Each arm tip of a small quadcopter lands on one of these, and 2,000 are needed a year at a low price. The part sits against the arm's flat underside, centred on the rotor axis. Four M2 × 8 motor screws pass up through it on a 9 mm circle, at 45° to the arm, then through 4.8 mm of arm and duct hub, and need at least 1.5 mm of thread in the motor. Their heads, 3.8 mm across and 2 mm high, must stay off the floor. Before the motor is fitted, only two polycarbonate keys hold the part. They stand 1.2 mm out of the arm, are 1.6 mm wide and measure 7.4 mm over both, along the arm. A hard landing puts 13 N on one tip.

The screws leave 8 − 4.8 − 1.5 = 1.7 mm for this part, so its flange is 1.6 mm thick. Four lobes follow the screw holes. In the middle a cone brings the height to 5.2 mm, which keeps the screw heads 1.6 mm off the floor. Scallops of 4.4 mm in the cone clear the 3.8 mm heads.

A socket in the flat face takes the keys. It is 1.5 mm wide, 0.1 mm tight on their flanks. It is 7.9 mm long, so it clears their ends and does not bend them, and 1.4 mm deep, so they do not bottom.

It is printed solid in PETG, flat face down and cone up, which needs no support and no tool. Screw holes are drawn at 2.4 mm because printed holes close by up to 0.2 mm. The 13 N landing presses on a tip about 1.9 mm across, or some 5 MPa. PETG carries that easily but cushions little.

The model, in build123d:

```python
"""Foot, drawn as printed, upside down from its place in use: the face against the arm is z = 0, the tip points to +Z, the rotor axis is Z and the arm runs along X."""

import math
from build123d import *

FOOT_HEIGHT = 5.2
MOTOR_CIRCLE = 9
M2_PRINTED_HOLE = 2.4  # printed holes come out up to 0.2 small
LOBE_RADIUS = 2.8
LOBE_BLEND = 2.5
KEY_SPAN = 7.4
KEY_WIDTH = 1.6
KEY_TIGHT = 0.1
SOCKET_DEPTH = 1.4
SOCKET_LENGTH = KEY_SPAN + 0.5  # the socket grips the keys' flanks and clears their ends even when printed small, so it does not bend them
FOOT_PLATE, FOOT_EDGE = 1.6, 0.4
FOOT_CONE_D, FOOT_TIP_D, FOOT_TIP_BLEND, FOOT_RIDGE_BLEND = 9, 3.2, 1.4, 0.8
FOOT_SCALLOP_D = 4.4  # room for the heads of the buyer's M2 x 8 motor screws, which reach 1.6 into the motor
BASE = (Align.CENTER, Align.CENTER, Align.MIN)


def nearest(sketch, x, y):
    return sketch.vertices().sort_by_distance((x, y, 0))[0]


def rounded(corners):
    """A polygon of (x, y, corner radius)."""
    with BuildSketch() as shape:
        with BuildLine():
            Polyline(*[(x, y) for x, y, _ in corners], close=True)
        make_face()
        for x, y, radius in corners:
            if radius:
                fillet(nearest(shape, x, y), radius)
    face = shape.face()
    return face if face.normal_at().Z > 0 else -face


def motor_holes():
    return PolarLocations(MOTOR_CIRCLE / 2, 4, start_angle=45)


def motor_seat():
    """Four lobes round the motor screws."""
    with BuildSketch() as seat:
        side = MOTOR_CIRCLE / math.sqrt(2)
        reach = side / 2 + math.sqrt((LOBE_RADIUS + LOBE_BLEND) ** 2 - (side / 2) ** 2)
        lobe, hollow = Vector(side / 2, side / 2), Vector(reach, 0)
        touch = lobe + (hollow - lobe).normalized() * LOBE_RADIUS
        with BuildLine():
            for quarter in range(0, 360, 90):
                a, b, c = (Vector(x, y).rotate(Axis.Z, quarter) for x, y in ((touch.X, -touch.Y), (touch.X, touch.Y), (touch.Y, touch.X)))
                RadiusArc(a, b, LOBE_BLEND)
                RadiusArc(b, c, -LOBE_RADIUS)
        make_face()
    return seat.sketch


seat = motor_seat()
with BuildPart() as foot:
    with BuildSketch(Plane.XZ):
        add(rounded([(0, FOOT_PLATE, 0), (FOOT_CONE_D / 2, FOOT_PLATE, 0), (FOOT_TIP_D / 2, FOOT_HEIGHT, FOOT_TIP_BLEND), (0, FOOT_HEIGHT, 0)]))
    revolve(axis=Axis.Z)
    with motor_holes():
        Cylinder(FOOT_SCALLOP_D / 2, FOOT_HEIGHT, align=BASE, mode=Mode.SUBTRACT)
    fillet(foot.edges().filter_by(GeomType.BSPLINE), FOOT_RIDGE_BLEND)
    with BuildSketch():
        add(seat)
        with motor_holes():
            Circle(M2_PRINTED_HOLE / 2, mode=Mode.SUBTRACT)
    extrude(amount=FOOT_PLATE)
    rim = [edge for edge in foot.edges().filter_by_position(Axis.Z, FOOT_PLATE - 0.01, FOOT_PLATE + 0.01).filter_by(GeomType.CIRCLE) if round(edge.radius, 2) in (LOBE_RADIUS, LOBE_BLEND)]
    fillet(rim, FOOT_EDGE)
    with BuildSketch():
        SlotOverall(SOCKET_LENGTH, KEY_WIDTH - KEY_TIGHT)
    extrude(amount=SOCKET_DEPTH, mode=Mode.SUBTRACT)

result = foot.part
```
